- Top of a robotic mower's floating body; the most visible part, in full sun and rain.
- Datum: ground, centre line, and a cross line 155 mm ahead of the driven wheels' axle; y toward the tail.
- Its edge meets a skirt at the sides and tail, through (220, −12, 183), (187, 182, 243) and (0, 293, 224), and a bumper at the nose, 166 to 170 mm high.
- Screws come up through six lugs on the skirt, 11 mm in from its inner top edge, at (±210, −147), (±207, −23) and (±171, 190), tops at z = 165, 177 and 228, and through two bumper tabs at (±128, −255), tops at z = 161.
- Four rubber sockets at (±92, −160) and (±92, 200) hang it on balls centred at z = 223.
- A fixed console, 168 mm wide, stands up through its middle. A separate rim surrounds that opening. In front of it, a separate tab 144 mm wide fills this part's surface from y = −239 to −181.
- Two 10 × 5 mm magnets sit at (±92, 131), undersides at z = 164.5, over the chassis deck at z = 160.
- Two rubber buffers, 60 × 12 × 10 mm, must meet the chassis walls at y = −110 and 251, z = 202, after 6 mm of travel.
- Bumps of 0.8 J; 30,000 a year.

Sun decides the material: ASA keeps its colour and toughness outdoors. The wall is 3.5 mm.

The sockets, rim and magnets all need one reference, so a flat ledge at z = 222 runs round the console opening, under the rim. It has 17.5 mm holes for the four sockets, and ten hollow towers up to z = 232 that take the rim's screws from below. A cut-out at the front leaves room for the tab.

The magnets belong far lower, so two wells hang from the ledge. Each has a 6 mm collar against water on the ledge, and a drain slit in its floor.

For the buffers, two 2.6 mm walls hang from the ledge, 16 mm from the chassis: 10 for the rubber and 6 for the travel. Four ribs back each wall, since they take the bumps.

Six bosses inside the flanks receive the skirt's screws and two the bumper's, so no screw shows from above.

The model, in FreeCAD:

```python
"""Cover."""

import math
import FreeCAD as App
import Part
from FreeCAD import Vector

LAST_STATION, STEPS, PATCHES = 19, 4, (1.75, 4.25, 7, 9.5, 12.5, 15.5, 17.5)
SHELL_WALL = 3.5
SKIRT_WALL = 4
SEAM = 0.4
LEDGE_Z = 222
FACET = [(0, 0, -303, 101), (1, 78, -295, 101), (2, 154, -275, 101), (3, 201, -252, 103), (4, 226, -227, 107), (4.5, 235, -199, 126), (5, 235, -179, 154),
         (5.5, 235, -157, 160), (6, 235, -131, 162), (7, 233.5, -70, 165), (8, 232, -14, 171), (9, 230.5, 8, 173), (10, 228, 29, 177), (11, 223, 53, 189),
         (12, 218, 89, 220), (13, 210, 136, 235), (14, 199, 184, 240), (15, 184, 234, 233), (16, 168, 268, 211), (17, 145, 282, 208), (18, 102, 293, 208), (19, 0, 298, 208)]
BUMPER_SEAM = [(0, 0, -302, 106), (1, 77, -294, 106), (2, 152, -273.5, 107), (3, 197, -249, 111), (4, 219, -224, 116), (4.5, 228, -202, 139), (5, 224.5, -188, 168)]
COVER_SEAM = [(5.25, 223.5, -178, 170), (5.5, 223.5, -163, 170), (6, 223, -131, 171), (7, 221.5, -70, 177), (8, 220, -12, 183), (9, 218, 14, 186), (10, 216, 42, 189), (11, 214, 63, 200),
              (12, 210, 88, 222), (13, 200, 134, 237), (14, 187, 182, 243), (15, 165, 231, 242), (16, 139, 262, 230), (17, 116, 278, 225), (18, 78, 288, 224), (19, 0, 293, 224)]
BROW = [(0, 0, -292, 166), (1, 76, -285, 166), (2, 144, -266, 167), (3, 191, -245, 168), (4, 213, -223, 169), (5, 222.5, -190, 170)]
CREASE = [(0, 0, -289, 181), (1, 75, -282, 181), (2, 142, -263, 181), (3, 188, -242, 182), (4, 210, -221, 182), (5, 219.5, -189, 183), (6, 221, -131, 184),
          (7, 219.5, -70, 190), (8, 217, -12, 196), (9, 215, 14, 198), (10, 213, 40, 201), (11, 205, 62, 208), (12, 185, 83, 228), (13, 161, 122, 242),
          (14, 138, 172, 248), (15, 124, 229, 247), (16, 120, 257, 236), (17, 104, 273, 230), (18, 70, 284, 229), (19, 0, 289, 229)]
WELL = [(0, 0, -217, 232), (1, 60, -208, 233), (2, 105, -194, 234), (3, 133, -180, 235), (4, 148, -164, 238), (5, 155, -139, 240), (6, 156, -108, 242),
        (7, 151, -58, 245), (7.25, 150, -42, 245.5), (7.5, 141, -26, 251), (8, 138.5, 3, 252), (10, 136, 50, 253), (11, 133, 75, 253), (12, 130, 100, 254), (13, 125, 135, 254),
        (14, 118, 180, 254), (15, 108, 226, 251), (16, 99, 252, 245), (17, 85, 266, 240), (18, 56, 274, 239), (19, 0, 278, 239)]
SCOOP = [(0, 0.3, 0.12, 0), (4, 0.26, 0.12, 0), (5, 0.22, 0.11, 0), (5.5, 0.22, 0.12, 0.5), (6, 0.4, 0.26, 4), (6.5, 0.67, 0.26, 5.5), (7, 0.79, 0.17, 5.5),
         (8, 0.77, 0.11, 4), (10, 0.72, 0.08, 2), (12, 0.62, 0.08, 0), (14, 0.45, 0.15, 0), (16, 0.36, 0.18, 0), (19, 0.36, 0.18, 0)]
CROWN = [(0, 4), (3, 4), (5, 4), (7, 4), (10, 2), (12, 0), (19, 0)]
BROW_ROUND = [(0, 8), (5, 8), (7, 4), (10, 3), (11, 1.5), (19, 1.5)]
SCOOP_ROUND = [(0, 30), (5, 12), (6, 5), (19, 5)]
RIM_LIP = [(0, 0, -115, 237), (1, 37, -114, 237), (2, 61, -110, 237), (3, 75, -104, 237), (4, 84, -96, 237), (5, 89, -83, 238), (6, 91, -65, 238),
           (7, 92, -29, 240), (8, 93, 11, 241), (9, 91, 33, 242), (10, 86, 52, 243), (11, 79, 71, 244), (12, 73, 98, 245), (14, 68, 180, 247),
           (15, 67, 218, 248), (16, 65, 237, 248), (17, 58, 248, 248), (18, 40, 255, 248), (19, 0, 258, 248)]
TAB = [(0, -241, 200), (66, -231, 17), (72, -203, 0), (72, -181, 4)]
COVER_LUGS = [(5.75, 2), (7.75, 2), (14.25, 12)]
LUG_REACH = 11
BUMPER_TAB_Z, BUMPER_TOP_SCREW = (108, 161), (128, -255)
TOWER_Z = 232
RIM_SCREWS = [(115, 10), (103, 115), (72, 252)]
TRIM_SCREWS, INSERT_SCREWS = [(119, -66)], [(118, -120)]
DRAFT = 1
DECK_Z = 160
HUMP = [(87, -108, 36), (89, 30, 38), (61, 86, 46), (55, 249, 20)]
PILOT, CLEAR, BOSS = 3.2, 4.3, 8.4
SMALL_PILOT = 2.4
SMALL_BOSS = 6.5
POSTS = [(92, -160), (-92, -160), (92, 200), (-92, 200)]
POST_SCREW = 17.5
SOCKET_HOLE = 17.5
BUMP_SPOTS = [(92, 131), (-92, 131)]
BUMP_MAGNET = (10, 5)
BUMP_MAGNET_Z = DECK_Z + 4.5
WELL_COLLAR = 6
BUFFER, BUFFER_Z, BUFFER_GAP, BUFFER_WALL, BUFFER_RIBS_X = (60, 12, 10), 202, 6, 2.6, (9, 27)
BUFFER_ENDS = [(HUMP[0][1] - 2.4, -1, 22), (HUMP[-1][1] + 2.4, 1, 9)]  # y of the chassis wall that the buffer meets, the way out, length of the ribs
UP = Vector(0, 0, 1)
STATIONS = [k / STEPS for k in range(LAST_STATION * STEPS + 1)]


def tan(degrees):
    return math.tan(math.radians(degrees))


def pairs(spots):
    """Each place and its mirror image."""
    return [(side * x, *rest) for x, *rest in spots for side in (1, -1)]


def both(half):
    """A whole outline from its +x half."""
    return [*half, *((-x, *rest) for x, *rest in half[::-1] if x)]


def oblong(width, length, at=(0, 0)):
    return [(at[0] + i * width / 2, at[1] + j * length / 2, 0) for i, j in ((1, -1), (1, 1), (-1, 1), (-1, -1))]


def moved(a, b, c, by):
    """The corner b (x, y, radius) between a and c, moved to the right of its way."""
    u, v = (Vector(q[0] - p[0], q[1] - p[1], 0).normalize() for p, q in ((a, b), (b, c)))
    p = Vector(b[0], b[1], 0) + (u + v).cross(UP) * (by / (1 + u.dot(v)))
    return p.x, p.y, b[2] and max(b[2] + by * math.copysign(1, u.cross(v).z), 0.3)


def grown(corners, by):
    """An outline, given anticlockwise, moved outward."""
    return [moved(a, b, c, by) for a, b, c in zip(corners[-1:] + corners[:-1], corners, corners[1:] + corners[:1])]


def outline(corners, z):
    """The wire through corners (x, y, radius)."""
    edges, turns = [], []
    for a, b, c in zip(corners[-1:] + corners[:-1], corners, corners[1:] + corners[:1]):
        p = Vector(b[0], b[1], z)
        u, v = ((Vector(q[0], q[1], z) - p).normalize() for q in (a, c))
        r, half = b[2], u.getAngle(v) / 2
        if r:
            turns.append((p + u * (r / math.tan(half)), p + (u + v).normalize() * (r / math.sin(half) - r), p + v * (r / math.tan(half))))
        else:
            turns.append((p,))
    for turn, following in zip(turns, turns[1:] + turns[:1]):
        if len(turn) == 3:
            edges.append(Part.Arc(*turn).toShape())
        edges.append(Part.LineSegment(turn[-1], following[0]).toShape())
    return Part.Wire(edges)


def slab(corners, z0, z1, grow=0.0, draft=DRAFT):
    """An outline at z0, drawn to z1 and narrowing on the way."""
    return Part.makeLoft([outline(grown(corners, grow), z0), outline(grown(corners, grow - abs(z1 - z0) * tan(draft)), z1)], True, True)


def peg(d, z0, z1, at=(0, 0), draft=DRAFT):
    """A round boss, pin or hole, d across at z0 and narrowing toward z1."""
    base, way, length = Vector(at[0], at[1], z0), Vector(0, 0, z1 - z0), abs(z1 - z0)
    if draft:
        return Part.makeCone(d / 2, d / 2 - length * tan(draft), length, base, way)
    return Part.makeCylinder(d / 2, length, base, way)


def rod(d, z0, z1, at=(0, 0)):
    return peg(d, z0, z1, at, 0)


def across(corners, x0, x1):
    """A side view (y, z), drawn along x."""
    points = [Vector(x0, y, z) for y, z in corners]
    return Part.Face(Part.makePolygon(points + points[:1])).extrude(Vector(x1 - x0, 0, 0))


def through(xs, ys, x, steady=False):
    """The value at x of a fair curve through the given ones; a steady curve never overshoots them."""
    rates = [(b - a) / (v - u) for a, b, u, v in zip(ys, ys[1:], xs, xs[1:])]
    rates = rates[:1] * 2 + rates + rates[-1:] * 2

    def slope(i):
        a, b, c, d = rates[i:i + 4]
        if steady:
            return 2 * b * c / (b + c) if b * c > 0 else 0
        return (b * (abs(d - c) + 0.02) + c * (abs(b - a) + 0.02)) / (abs(d - c) + abs(b - a) + 0.04)

    k = min(max(sum(u <= x for u in xs) - 1, 0), len(xs) - 2)
    h = xs[k + 1] - xs[k]
    t = (x - xs[k]) / h
    return (1 - t) ** 2 * ((1 + 2 * t) * ys[k] + t * h * slope(k)) + t * t * ((3 - 2 * t) * ys[k + 1] + (t - 1) * h * slope(k + 1))


def column(rows, k=1):
    return [through([r[0] for r in rows], [r[k] for r in rows], s, True) for s in STATIONS]


def line(rows):
    """A character line as points from nose to tail; it crosses the middle plane squarely."""
    rows = [(-s, -x, y, z) for s, x, y, z in rows[2:0:-1]] + rows + [(2 * LAST_STATION - s, -x, y, z) for s, x, y, z in rows[-2:-4:-1]]
    run = [0]
    for a, b in zip(rows, rows[1:]):
        run.append(run[-1] + math.dist(a[1:], b[1:]))
    return [Vector(*(through(run, [r[k] for r in rows], u) for k in (1, 2, 3))) for u in column([(r[0], u) for r, u in zip(rows, run)])]


def flipped(p):
    return Vector(-p.x, p.y, p.z)


def headings(points):
    return [(b - a).normalize() for a, b in zip([flipped(points[1]), *points], [*points[1:], flipped(points[-2])])]


def level(points, z):
    return [Vector(p.x, p.y, z) for p in points]


def inset(points, by, rise=0.0):
    """The line moved inward in plan, and raised."""
    return [p + UP.cross(t).normalize() * by + UP * rise for p, t in zip(points, headings(points))]


def under(lines, depth):
    """The lines of the surface that lies depth under the one through these."""
    out = []
    for i, here in enumerate(lines):
        row = []
        for k, (p, t) in enumerate(zip(here, headings(here))):
            m, n = (t.cross(lines[j + 1][k] - lines[j][k]).normalize() for j in (max(i - 1, 0), min(i, len(lines) - 2)))
            row.append(p - (m + n) * (depth / (1 + m.dot(n))))
        out.append(row)
    return out


def spline(poles):
    spans = len(poles) - 3
    curve = Part.BSplineCurve()
    curve.buildFromPolesMultsKnots(poles, [4] + [1] * (spans - 1) + [4], [float(k) for k in range(spans + 1)], False, 3)
    return curve.toShape()


def lengths(points):
    """The poles of a line and its mirror image, all round, in lengths that end at the patch lines."""
    last, marks = len(points) - 1, [round(station * STEPS) for station in PATCHES]
    marks = [-k for k in marks[::-1]] + marks + [2 * last - marks[-1]]
    for start, end in zip(marks, marks[1:]):
        poles = [flipped(points[-k]) if k < 0 else flipped(points[2 * last - k]) if k > last else points[k] for k in range(start - 1, end + 2)]
        for _ in range(2):
            a, b, c = poles[:3]
            poles = [(a + b * 4 + c) * (1 / 6), (b * 2 + c) * (1 / 3), *poles[2:]][::-1]
        yield poles


def halfway(p, q, r):
    """The point q, moved along the way from p to r until it is halfway."""
    way = r - p
    return q - way * ((q - (p + r) * 0.5).dot(way) / way.dot(way))


def patch(rows):
    """A straight run between two rows of poles, or a blend through three; the middle row is kept halfway."""
    if len(rows) == 3:
        rows = rows[0], [halfway(p, q, r) for p, q, r in zip(*rows)], rows[2]
    return Part.makeLoft([Part.Wire([spline(poles)]) for poles in rows], False, len(rows) == 2, False, 8).Faces[0]


def strips(lines, blends):
    """The surface through the lines as strips: straight runs of two lines, and a blend of three at each inner line."""
    out, start = [], lines[0]
    for before, here, after, blend in zip(lines, lines[1:], lines[2:], blends):
        if not blend:
            out, start = out + [[start, here]], here
            continue
        sizes = [min(size, 0.42 * (a - p).Length, 0.42 * (b - p).Length) for size, a, p, b in zip(column(blend), before, here, after)]
        first, last = ([p + (q - p).normalize() * r for p, q, r in zip(here, side, sizes)] for side in (before, after))
        out, start = out + [[start, first], [first, [(a + p * 2 + b) * 0.25 for a, p, b in zip(first, here, last)], last]], last
    return out + [[start, lines[-1]]]


def runs(*lines):
    return [[a, b] for a, b in zip(lines, lines[1:])]


def lid(points):
    """The flat face inside a level line."""
    return Part.Face(Part.Wire([spline(poles) for poles in lengths(points)]))


def closed(bands, *lids):
    """The solid inside these strips, and inside flat lids on these lines."""
    faces = [lid(points) for points in lids]
    for band in bands:
        if all(abs(p.z - band[0][0].z) < 1e-6 for points in band for p in points):
            # a level strip is one flat ring
            faces += lid(band[0]).cut(lid(band[-1])).Faces
        else:
            faces += [patch(rows) for rows in zip(*map(lengths, band))]
    skin = Part.Compound(faces)
    skin.sewShape()
    solid = Part.Solid(skin.Shells[0])
    if not solid.isValid():
        solid.fix(1e-7, 1e-7, 1e-7)
    return solid


def walled(side, wall):
    outside, inside = side(0), side(wall)
    return closed(outside + inside + runs(outside[0][0], inside[0][0]) + runs(outside[-1][-1], inside[-1][-1]))


def filled(side, depth):
    """All that lies under a surface of the shell: bosses and lugs end there."""
    bands = side(depth)
    foot = level(bands[0][0], 0)
    return closed(runs(foot, bands[0][0]) + bands, foot, bands[-1][-1])


def cover_side(depth):
    edge, crease, well = inset(line(BROW + COVER_SEAM), SEAM, SEAM), line(CREASE), line(WELL)
    flank = []
    for a, b, t, crown, top, bevel, deep in zip(crease, well, headings(crease), column(CROWN), *(column(SCOOP, k) for k in (1, 2, 3))):
        out = t.cross(b - a).normalize()
        flank.append([a + (b - a) * f + out * (4 * crown * f * (1 - f) - sunk) for f, sunk in ((top - bevel, deep), (top, 0))])
    low, high = map(list, zip(*flank))
    lines = [edge, crease, low, high, well, level(inset(well, 2), LEDGE_Z), level(inset(line(RIM_LIP), -4), LEDGE_Z)]
    lines = under(lines, depth)
    lines[0] = [p + (q - p).normalize() * (0.3 * depth) for p, q in zip(*lines[:2])]  # its edge is relieved inside
    return strips(lines, (BROW_ROUND, SCOOP_ROUND, SCOOP_ROUND, 0, 0))


def lug_screws():
    """Inward of the skirt's top edge, each a drop below its inside corner."""
    edge = under([line(FACET), line(BUMPER_SEAM + COVER_SEAM)], SKIRT_WALL)[-1]
    places = [inset(edge, LUG_REACH, -drop)[round(station * STEPS)] for station, drop in COVER_LUGS]
    return pairs([(p.x, p.y, p.z) for p in places])


def hanging_bosses(side, wall, spots):
    """Screw bosses from (x, y, z) up into the wall."""
    tubes = [peg(BOSS - 0.4, z, 270, (x, y), -0.8).cut(peg(PILOT, z, 271, (x, y), 0.8)) for x, y, z in spots]
    inside = filled(side, wall / 2)
    return [tube.common(inside) for tube in tubes]


def tower(at, grow=0.0):
    """Stands on the cover's ledge and takes a screw head."""
    return peg(10 + 2 * grow, LEDGE_Z - SHELL_WALL + (1 if grow else -1), TOWER_Z - 2.5 + grow, at, 2)


def socket_screws():
    return [(x, y + step) for x, y in POSTS for step in (-POST_SCREW, POST_SCREW)]


def stop_wall(y, way, reach):
    """Hangs from the cover's ledge, with ribs behind it."""
    top, foot, half = LEDGE_Z - SHELL_WALL + 1, BUFFER_Z - BUFFER[1] / 2 - 1, BUFFER[0] / 2 + 1
    middle = y + way * (BUFFER_GAP + BUFFER[2] + BUFFER_WALL / 2)
    wall = slab(oblong(2 * half, BUFFER_WALL, (0, middle)), top, foot, (top - BUFFER_Z) * tan(DRAFT))
    wedge = across([(middle, top), (middle + way * reach, top), (middle + way * reach, top - 3), (middle + way * 3, foot + 1), (middle, foot + 1)], -half, half)
    ribs = [slab(oblong(2.4, reach + 1, (x, middle + way * (reach - 1) / 2)), top, foot, draft=0.7) for x, in pairs([(x,) for x in BUFFER_RIBS_X])]
    return wall.fuse([rib.common(wedge) for rib in ribs])


def magnet_well(at):
    return peg(BUMP_MAGNET[0] + 0.1, BUMP_MAGNET_Z, LEDGE_Z + WELL_COLLAR + 1, at, -1.5)


def well_drain(at):
    """A slit through the well's floor and wall, past the magnet."""
    return slab(oblong(8, 3, (at[0] + math.copysign(6, at[0]), at[1])), BUMP_MAGNET_Z - 2, BUMP_MAGNET_Z + BUMP_MAGNET[1] + 3, draft=2)


def make_cover():
    towers = pairs(RIM_SCREWS + TRIM_SCREWS + INSERT_SCREWS)
    cover = walled(cover_side, SHELL_WALL)
    cover = cover.cut(slab(both(TAB), 205, 245, 0, -1))
    cover = cover.fuse([*hanging_bosses(cover_side, SHELL_WALL, lug_screws() + pairs([(*BUMPER_TOP_SCREW, BUMPER_TAB_Z[1])])),
                        *(tower(at, 2.5) for at in towers), *(peg(SMALL_BOSS, LEDGE_Z - 1, LEDGE_Z + 6, at) for at in socket_screws())])
    holes = [tower(at).fuse(rod(CLEAR, LEDGE_Z, TOWER_Z + 1, at)) for at in towers] + [peg(SMALL_PILOT, LEDGE_Z - SHELL_WALL, LEDGE_Z + 8, at) for at in socket_screws()]
    cover = cover.cut(holes + [rod(SOCKET_HOLE, LEDGE_Z - 5, LEDGE_Z + 1, at) for at in POSTS])
    # wells of the collision magnets, each with a collar that keeps the ledge's water out, and a drain
    cover = cover.fuse([peg(BUMP_MAGNET[0] + 7.3, LEDGE_Z - 1, end, at, 1.5) for at in BUMP_SPOTS for end in (BUMP_MAGNET_Z - 1.5, LEDGE_Z + WELL_COLLAR)])
    cover = cover.cut([hollow(at) for at in BUMP_SPOTS for hollow in (magnet_well, well_drain)])
    return cover.fuse([stop_wall(*end) for end in BUFFER_ENDS]).removeSplitter()


result = make_cover()
Part.show(result)
```
